Under a 3 mm steel desk top, this piece gives two M8 bolts something solid to pull on. It sits between two square steel tubes whose facing sides are 183.25 mm apart, and lies against the underside of the top. Measured from its middle, the bolts come from above at 45 mm to each side along the line from tube to tube, and they are tightened fully, to about 15 kN.

Levelling screws press on the desk top nearby, and the piece must back them up: M6 screws 20 mm to either side of each bolt, across that line, or M8 screws on the line at 75 mm from the middle. One piece per machine sits instead behind a 1.9 mm steel column wall, where two bolts at the same spacing hold a monitor arm. We need 1,000 a year.

Three things set the size: thread length, the places where the levelling screws press, and bending. Flat bar of 63.5 by 15.875 mm in S235 covers all three. Such bar needs only sawing, drilling and tapping.

The 15.875 mm thickness gives an M8 thread up to 2 diameters of engagement, so the thread takes the full 15 kN without a nut that nobody could reach inside the closed desk. Half the width is 31.75 mm, which carries the M6 screws at 20 mm with metal to spare. The length of 183.25 mm fills the gap between the tubes for welding, and at 91.6 mm from the middle it also reaches beyond the M8 screws at 75.

In bending, those M8 screws set the thickness. When they carry the whole pull of the bolts, 15 kN acts on a lever of 75 - 45 = 30 mm, which makes 450 N·m. Across a hole, 55.5 mm of width is left, so the stress is 450,000 / (55.5 x 15.875² / 6) = 193 MPa, if we count on no help from the thin-walled tubes. S235 yields at 235 MPa, so the pad springs back. Bar of 12.7 mm would see 302 MPa and could take a lasting bow.

Both holes lie on the centreline and go right through, so the pad can't be welded in the wrong way round. That also lets one piece serve the desk and the column.

The model, in build123d:

```python
"""Bolting pad."""

from build123d import *

Z = Vector(0, 0, 1)
TUBE = 31.75
RAIL_SPAN = 215
PAD_W = 63.5
PAD_T = 15.875
PAD_BOLT = 45
PAD_L = RAIL_SPAN - TUBE


def box(x0, x1, y0, y1, z0, z1, mode=Mode.ADD):
    with Locations((x0, y0, z0)):
        Box(x1 - x0, y1 - y0, z1 - z0, align=Align.MIN, mode=mode)


def rods(feet, way, d, length, mode=Mode.ADD):
    with Locations(*[Plane(foot, z_dir=way) for foot in feet]):
        Cylinder(d / 2, length, align=(Align.CENTER, Align.CENTER, Align.MIN), mode=mode)


def holes(mouths, way, d, depth):
    rods(mouths, way, d, depth, Mode.SUBTRACT)


with BuildPart() as part:
    box(-PAD_W / 2, PAD_W / 2, -PAD_L / 2, PAD_L / 2, 0, PAD_T)
    holes([(0, s * PAD_BOLT, 0) for s in (-1, 1)], Z, 8, PAD_T)

result = part.part
```
